A 70 g signal lamp is fixed through a rounded cover by a threaded stem and a flat nut. Four lamps a vehicle, 240 a year. Something must let the nut pull up squarely on the inside of the curve.

- The cover's inner face is an upright cylinder of 198 mm radius, with a 22.3 mm hole for the stem.
- The stem is M22 and reaches 16 mm inside the cover.
- The nut is 29 mm across and 6 mm thick, and needs its full thread.
- Indoor use. The load is the lamp's weight and the nut's light clamping.
- No money for a mould.

Seen from inside, the curve is hollow, so a bare nut would bear only on two opposite edges: 14.5 mm out from the centre, the cover stands about 0.5 mm nearer to it than at the hole. A washer with one curved and one flat face fills that.

It is a disc of 36 mm diameter, 4 mm thick at the middle. The outer face is curved to 198 mm and lies against the cover; the inner face is flat for the nut. The disc reaches 3.5 mm past the nut all round, and thins to about 3.2 mm at its sides.

With 4 mm for the saddle and 6 mm for the nut, 6 mm of the stem is left over. The hole is 22.6 mm, so it slips over the thread. Sintered PA12 gives the curved face without a mould, and is strong enough for a lamp this light.

The part in FreeCAD (millimetres):

```python
"""Lamp saddle. Gives the lamp's nut a flat seat inside the cover; z = 0 is the cover's inner face at the middle of the hole, z points outward and y is up"""

import FreeCAD as App
import Part
from FreeCAD import Vector

SKIN = 2
POD_R = 200
BUTTON_HOLE = 22.3
SADDLE_D, SADDLE_HEIGHT = 36, 4

# The blank and its hole run past z = 0; the cover's inner face trims the top
saddle = Part.makeCylinder(SADDLE_D / 2, 2 * SADDLE_HEIGHT, Vector(0, 0, -SADDLE_HEIGHT))
hole = Part.makeCylinder((BUTTON_HOLE + 0.3) / 2, 4 * SADDLE_HEIGHT, Vector(0, 0, -2 * SADDLE_HEIGHT))
pod = Part.makeCylinder(
    POD_R - SKIN, 2 * SADDLE_D, Vector(0, -SADDLE_D, -(POD_R - SKIN)), Vector(0, 1, 0)
)

result = saddle.cut(hole).common(pod)
Part.show(result)
```
